- The current path in the rotor of a 750 W, two-pole induction motor: bars through a steel core, all connected at both ends.
- Core: 59.3 mm outside, 80 mm long, stacked from sheet. It has 16 closed slots with round ends, 9.5 mm radially by 4.2 mm, centred 24 mm from the axis. They twist by 20° from end to end.
- Shaft: up to 27 mm across beside the core.
- Stator winding: its ends surround the rotor at both ends, from 31 mm off the axis outward.
- Turns at 3,500 rpm and delivers up to 2.5 N m. Runs hot.
- 8,000 a year, one per motor.

Sixteen twisted bars would each have to be screwed into their slots, and separate bars would need 32 joints to the rings. So the aluminium is die cast straight through the core, which stands in the die. Bars and rings come out as one piece of aluminium, locked in place by the rings at both ends of the core.

The slots give the bars their shape, 36 mm² each. The rings are my choice. With 16 bars and two poles, a ring carries 1 / (2 × sin 11.25°) = 2.6 times the current of a bar. A ring 13 mm wide at the core and 6 mm thick has about 75 mm², or 2.1 bars. It therefore runs about a quarter denser than the bars, which I accept.

The rings reach from 32 to 58 mm in diameter and cover every bar end. Their outer edge stays 0.65 mm inside the core's and 2 mm from the winding. Inside, they clear the shaft by at least 2.5 mm. Their sides taper so that the die releases them.

The model, in CadQuery:

```python
"""Rotor cage."""

import cadquery as cq

CORE_L = 80
SLOTS = 18
BARS = 16
END_RING = 6
SKEW = 360 / SLOTS


def rotor_bars():
    """Closed slots, skewed by one stator slot."""
    return (
        cq.Workplane("XY")
        .polarArray(24, 0, 360, BARS)
        .slot2D(9.5, 4.2)
        .twistExtrude(CORE_L, SKEW)
    )


def end_ring(z, end, outer_face):
    return (
        cq.Workplane("XZ")
        .polyline([(16, z), (29, z), (28.5, end), (16.5, end)])
        .close()
        .revolve(360, (0, 0, 0), (0, 1, 0))
        .faces(outer_face)
        .edges()
        .fillet(1)
    )


cage = (
    rotor_bars()
    .union(end_ring(0, -END_RING, "<Z"))
    .union(end_ring(CORE_L, CORE_L + END_RING, ">Z"))
)

result = cage
```
